One half of a toy robot's foot gearbox carries the motor and three gear shafts; the lid closes it at x 0, and 200,000 are needed a year. From the wheel axle (x sideways, y back, z up), the axle has 2.5 mm journals, and 1.5 mm gear pins, 16 mm long and centred on x 0, lie at (y -6.0, z 8.6) and (y -10.35, z 17.9). The upper gear's 5 mm hub ends at x -4.6 with a moulding stub in its middle, the lower one's at x -2. The motor, 20 x 15 x 25 mm, stands shaft down with its face at (y -10.35, z 31.2). Its round bearings, 6 mm below and 10 mm above, locate it; its tags stand 7.6 mm before and behind its axis, and its two 0.9 mm leads leave at (y -24, z 60.4). Wheel hubs turn at x -9.2; the boot has 3.6 mm sockets at (y -10.4, z 47) and (y -17.3, z 26); the lid takes 2.3 mm screws at (3, 21), (-20.7, 7.5) and (-24.5, 51). The lid's sockets for the screw posts run from x 0.2 to 2.2, and its holes for the gear pins start at x 6.4. Stalled, the axle's 16 mm gear carries 60 N mm.

Width is what this half lacks. The motor is 7.5 mm from its middle to its flat, it gets 0.2 mm of room, the wall adds 1.4 mm, and the outside at 9.1 mm clears the wheel hub by 0.1 mm.

I mould it in ABS, with bearings, motor seat and posts all formed by one core, so their spacing comes from one piece of steel. The axle runs in a greased hole about 2.7 mm long; between the hole's lead-in and the journal's end at x -8.9, 2.2 mm of it bears. Stalled, 60 / 8 = 7.5 N on the gear shares out over two bearings at about 0.7 MPa, which plain ABS stands.

The upper gear's boss has a pocket 3.8 mm wide and 0.8 mm deep. The moulding stub turns free in it, and the hub bears on the ring round it.

Three screw posts rise 2.2 mm past the split. They enter the lid before the gear pins reach their holes, so the lid is guided when it matters. A 1.25 mm bulkhead parts gears from motor, and two 3.4 mm pegs seat the case in the boot.

The part in build123d (millimetres):

```python
"""Gear case."""

import math
from functools import cache
from build123d import *

DRAFT = 1.2  # degrees, on the leads' grip and the tags' openings
BOSS_DRAFT = 0.6  # degrees
ROOT_R = 0.6  # where thin walls meet
SEAM = 0.08  # each rim stops this short of the split, so that the bosses meet first
SCREW_D = 2.3
PILOT_D = 1.8
POST_D = 4.6
SLOT_PLAY = 0.5  # of two close seats one is a slot, so much longer than wide
WIRE_D = 0.9
MODULE = 0.5
CROWN_PINION_TEETH = 9
MIDDLE_TEETH = 32
MIDDLE_PINION_TEETH = 10
AXLE_TEETH = 32
AXLE_D = 2.5
GEAR_PIN_D, GEAR_PIN_L, GEAR_ROOM, MIDDLE_HUB_X = 1.5, 16, 6.3, -2
GATE_POCKET_D = 3.8
GATE_POCKET = 0.8
THRUST_D = 5
CASE_WALL, CASE_ROOM, CASE_EDGE = 1.4, 7.7, 1.2
MIDDLE_ANGLE, CROWN_ANGLE, MOTOR_RISE = 35, 25, 13.3
MOTOR_L = 25
MOTOR_TAG_Y = 7.6
BULKHEAD_T, MOTOR_END_PLAY = 1.25, 0.15
GEAR_BAY = [(-22.2, 26, 1), (-25, 12, 4), (-25, 3, 4), (-10, -10.2, 10), (10.4, -10.2, 10), (10.4, 5, 9), (5.2, 12.5, 4), (7.5, 19, 4), (7.5, 26, 4)]  # the case's outline: y, z, corner radius
MOTOR_BAY = [(1.4, 30, 1), (1.4, 57.8, 1.5), (-22.2, 57.8, 1.5), (-28.4, 55, 3), (-28.4, 47, 3), (-22.2, 43, 1)]
CASE = [*GEAR_BAY, *MOTOR_BAY]
CASE_SOCKET = 2
CASE_SCREWS = [(CASE_SOCKET + 0.2, y, z) for y, z in ((3, 21), (-20.7, 7.5), (-24.5, 51))]
CASE_PEGS, CASE_PEG_D = [(-10.4, 47), (-17.3, 26)], 3.4
LEAD_GRIP = (-24, 60.4)
X = Vector(1, 0, 0)
Z = Vector(0, 0, 1)


def tan(degrees):
    return math.tan(math.radians(degrees))


def side(y, z, x):
    return Vector(x, y, z)


def both(half):
    """A symmetric outline from its right half."""
    return [*half, *((-u, v, r) for u, v, r in reversed(half) if u)]


def oblong(u0, u1, v0, v1, r=0):
    return [(u0, v0, r), (u1, v0, r), (u1, v1, r), (u0, v1, r)]


def mitres(points):
    """For each corner: the step that moves both its sides inward by 1, and whether it is convex."""
    flat = [Vector(u, v) for u, v, _ in points]
    hand = math.copysign(1, sum(a.cross(b).Z for a, b in zip(flat, flat[1:] + flat[:1])))
    found = []
    for before, here, after in zip(flat[-1:] + flat[:-1], flat, flat[1:] + flat[:1]):
        a, b = (Z.cross(run.normalized()) * hand for run in (here - before, after - here))
        found.append(((a + b) / max(1 + a.dot(b), 0.3), a.cross(b).Z * hand > 0))
    return found


def shrunk(points, inset):
    """The outline moved inward; inset is one size, or one for each corner."""
    insets = inset if isinstance(inset, list) else [inset] * len(points)
    return [(u + step.X * d, v + step.Y * d, r and max(r - d if convex else r + d, 0.4)) for (u, v, r), (step, convex), d in zip(points, mitres(points), insets)]


def outline(points, view, station=0):
    """A closed sketch of lines with rounded corners; a curve runs through points whose radius is None."""
    spots = [view(u, v, station) for u, v, _ in points]
    corners = []
    for k, (here, (_, _, r)) in enumerate(zip(spots, points)):
        a, b = spots[k - 1] - here, spots[(k + 1) % len(spots)] - here
        if r:
            half = math.radians(a.get_angle(b)) / 2
            cut = min(r / math.tan(half), 0.46 * a.length, 0.46 * b.length)
            a, b = a.normalized(), b.normalized()
            corners.append([here + a * cut, here + (a + b).normalized() * cut * (1 - math.sin(half)) / math.cos(half), here + b * cut])
        else:
            corners.append([here])
    edges, run = [], [corners[0][-1]]
    for corner, (_, _, r) in zip(corners[1:] + corners[:1], points[1:] + points[:1]):
        run.append(corner[0])
        if r is not None:
            edges.append(Edge.make_line(*run) if len(run) == 2 else Edge.make_spline(run, parameters=list(range(len(run)))))
            edges += [Edge.make_three_point_arc(*corner)] if r else []
            run = [corner[-1]]
    return Wire(edges)


def stack(points, view, levels):
    """A ruled loft of one outline through levels (station, inset)."""
    return Solid.make_loft([outline(shrunk(points, inset), view, station) for station, inset in levels], ruled=True)


def prism(points, view, start, end, inset=0, draft=0):
    """An extrusion that narrows from start to end by its draft."""
    if draft:
        return stack(points, view, [(start, inset), (end, inset + abs(end - start) * tan(draft))])
    return Solid.extrude(Face(outline(shrunk(points, inset), view, start)), view(0, 0, end) - view(0, 0, start))


def wedge(points, view, reach, inset=0, draft=DRAFT, middle=0):
    """An extrusion to both sides of a split, with draft both ways."""
    lean = inset + reach * tan(draft)
    return stack(points, view, [(middle - reach, lean), (middle, inset), (middle + reach, lean)])


def pillow(points, view, width, edge, inset=0, draft=2, middle=0):
    """A wedge of a given width whose two rims are rounded."""
    half, r = width / 2 - inset, max(edge - inset, 0.5)
    lean = inset + (half - r) * tan(draft)
    levels = [(half - r, lean), (half - 0.3 * r, lean + 0.3 * r), (half, lean + r)]
    return stack(points, view, [*((middle - s, d) for s, d in reversed(levels)), *([(middle, inset)] if draft else []), *((middle + s, d) for s, d in levels)])


def turned(profile, at, way, inset=0):
    """A revolve of (radius, station, corner radius) about the axis from at along way."""
    plane = Plane(origin=at, z_dir=way)
    if inset:
        profile = shrunk(both(profile), inset)[: len(profile)]
    points = [(max(r, 0), h, corner) for r, h, corner in profile]
    points += [(0, points[k][1], 0) for k in (-1, 0) if points[k][0] > 1e-6]
    across = (plane.x_dir + plane.y_dir * 0.6).normalized()
    return Solid.revolve(Face(outline(points, lambda r, h, _: plane.origin + across * r + plane.z_dir * h)), 360, Axis(at, way))


def rod(at, way, *steps):
    """A round solid through steps (station, diameter)."""
    return turned([(d / 2, h, 0) for h, d in steps], at, way)


def boss(at, way, d, length=45):
    """A boss from its free end toward the wall that carries it."""
    return rod(at, way, (0, d), (length, d + 2 * length * tan(BOSS_DRAFT)))


def pilot(at, way, depth):
    return rod(at, way, (-0.5, SCREW_D + 0.7), (0.4, PILOT_D + 0.08), (depth, PILOT_D + 0.08 - 2 * depth * tan(BOSS_DRAFT)))


def rib(points, view, tip, way, length=45):
    """A rib from its free end toward the wall that carries it."""
    return stack(points, view, [(tip, 0), (tip + way * length, -length * tan(BOSS_DRAFT))])


def web(at, toward, half, view, way, short=2 * SEAM):
    """Ties a boss that lies along x to the wall before or behind it; it stops short of the split."""
    return rib(oblong(at[1], at[1] + toward * 7, at[2] - half, at[2] + half), view, way * short, way)


def slot(at, way, along, *steps):
    """A rod that is drawn out by SLOT_PLAY along one line."""
    plane, shift, wires = Plane(origin=at, x_dir=along, z_dir=way), SLOT_PLAY / 2, []
    for h, d in steps:
        a, b = (Edge.make_three_point_arc((s * shift, -s * d / 2, h), (s * (shift + d / 2), 0, h), (s * shift, s * d / 2, h)) for s in (1, -1))
        wires.append(Wire([a, Edge.make_line(a @ 1, b @ 0), b, Edge.make_line(b @ 1, a @ 0)]))
    return plane * Solid.make_loft(wires, ruled=True)


def socket_hole(at, way, d, depth, seat=5.5, along=None):
    """A blind hole with a lead-in: straight as deep as its seat, and drafted from there on. With along it is a slot, which holds only across that line."""
    seat = min(depth, seat)
    steps = [(-0.3, d + 1.2), (0.3, d), *[(seat, d)] * (seat > 0.3), *[(depth, d - 2 * (depth - seat) * tan(BOSS_DRAFT + 0.1))] * (depth > seat)]
    return rod(at, way, *steps) if along is None else slot(at, way, along, *steps)


def peg(at, way, d, length, root=0.5):
    return rod(at, way, (-root, d), (length - 0.4, d), (length, d - 0.6))


def beyond(view, station, way):
    """All that lies on one side of a split."""
    return prism(oblong(-90, 90, -90, 320), view, station, station + way * 90)


def cut_away(*tools):
    for tool in tools:
        add(tool, mode=Mode.SUBTRACT, clean=False)


def join(*features):
    for feature in features:
        add(feature, clean=False)


MIDDLE_AT = Vector(0, -math.sin(math.radians(MIDDLE_ANGLE)), math.cos(math.radians(MIDDLE_ANGLE))) * (MODULE * (AXLE_TEETH + MIDDLE_PINION_TEETH) / 2)
CROWN_AT = MIDDLE_AT + Vector(0, -math.sin(math.radians(CROWN_ANGLE)), math.cos(math.radians(CROWN_ANGLE))) * (MODULE * (MIDDLE_TEETH + CROWN_PINION_TEETH) / 2)
MOTOR_AT = CROWN_AT + Z * MOTOR_RISE
CROWN_DISC_X = (-4.2, -2.8)
MIDDLE_ENDS, CROWN_ENDS = (MIDDLE_HUB_X, GEAR_ROOM - GATE_POCKET), (CROWN_DISC_X[0] - 0.4, GEAR_ROOM)


def case_form(inset=0, points=CASE):
    return pillow(points, side, 2 * (CASE_ROOM + CASE_WALL), CASE_EDGE, inset, BOSS_DRAFT + 0.2)


def case_bays():
    """The gears' room and the motor's, rounded all round; the bulkhead stands between them."""
    (y0, z0, _), (back, z1, _), (fore, _, _) = GEAR_BAY[-1], MOTOR_BAY[0], MOTOR_BAY[-1]
    seat, corner = MOTOR_AT.Z - MOTOR_END_PLAY, CASE_WALL + ROOT_R + 0.2
    top, bottom = seat - BULKHEAD_T + CASE_WALL, seat - CASE_WALL
    gears = [*GEAR_BAY, (y0 + (back - y0) * (top - z0) / (z1 - z0), top, corner), (fore, top, corner)]
    motor = [(back, bottom, corner), *MOTOR_BAY[1:], (fore, bottom, corner)]
    return [case_form(CASE_WALL, points) for points in (gears, motor)]


def case_notches():
    """The seats of the motor's two bearings, the way out for its tags, and the slot for its leads."""
    lead_slot = prism(oblong(LEAD_GRIP[0] - 2, LEAD_GRIP[0] + 2, LEAD_GRIP[1] - 1.1, LEAD_GRIP[1] + 1.1), side, -WIRE_D / 2, WIRE_D / 2)
    tags = [wedge(oblong(MOTOR_AT.Y + y - 1.3, MOTOR_AT.Y + y + 1.3, MOTOR_AT.Z + MOTOR_L - 1, MOTOR_AT.Z + MOTOR_L + 5), side, 2) for y in (-MOTOR_TAG_Y, MOTOR_TAG_Y)]
    return [rod(MOTOR_AT, Z, (MOTOR_L - 1, 10.2), (MOTOR_L + 5, 10.2)), rod(MOTOR_AT, Z, (-2.5, 6.15), (1, 6.15)), *tags, lead_slot]


def case_half(way, bosses, holes):
    """The lid (1) has the pocket for the middle gear's gate, and the case (-1) that for the crown wheel's."""
    middle, crown = (at + X * (ends[way > 0] + way * 0.1) for at, ends in ((MIDDLE_AT, MIDDLE_ENDS), (CROWN_AT, CROWN_ENDS)))
    gated, plain = (middle, crown) if way > 0 else (crown, middle)
    mouths = [gated + way * X * GATE_POCKET, plain]
    bearings = [boss((way * (GEAR_ROOM + 0.1), 0, 0), way * X, AXLE_D + 2.4), boss(gated, way * X, THRUST_D + 0.8), boss(plain, way * X, GEAR_PIN_D + 2.3)]
    webs = [web(at, math.copysign(1, at[1]), 2.7 if way > 0 else 1.9, side, way) for at in CASE_SCREWS]
    grip = wedge(oblong(LEAD_GRIP[0] - 1, LEAD_GRIP[0] + 1, LEAD_GRIP[1] - 4.2, LEAD_GRIP[1] + 2.6, 0.5), side, 2.4)
    with BuildPart() as part:
        join(case_form(), grip, [peg((way * (CASE_ROOM + CASE_WALL), y, z), way * X, CASE_PEG_D, 2.9) for y, z in CASE_PEGS])
        cut_away(beyond(side, way * SEAM, -way).fuse(*case_bays()).cut(*bosses, *webs, *bearings))
        cut_away(rod(gated, way * X, (-0.5, GATE_POCKET_D + 0.05), (GATE_POCKET, GATE_POCKET_D)))
        cut_away(case_notches(), holes, socket_hole((way * (GEAR_ROOM + 0.1), 0, 0), way * X, AXLE_D + 0.1, 4))
        cut_away([socket_hole(at, way * X, GEAR_PIN_D + 0.05, GEAR_PIN_L / 2 + 0.1 - abs(at.X), 6) for at in mouths])
    return part.part


@cache
def make_gear_case():
    return case_half(-1, [boss(at, -X, POST_D) for at in CASE_SCREWS], [pilot(at, -X, 9.6) for at in CASE_SCREWS])


result = make_gear_case()
```
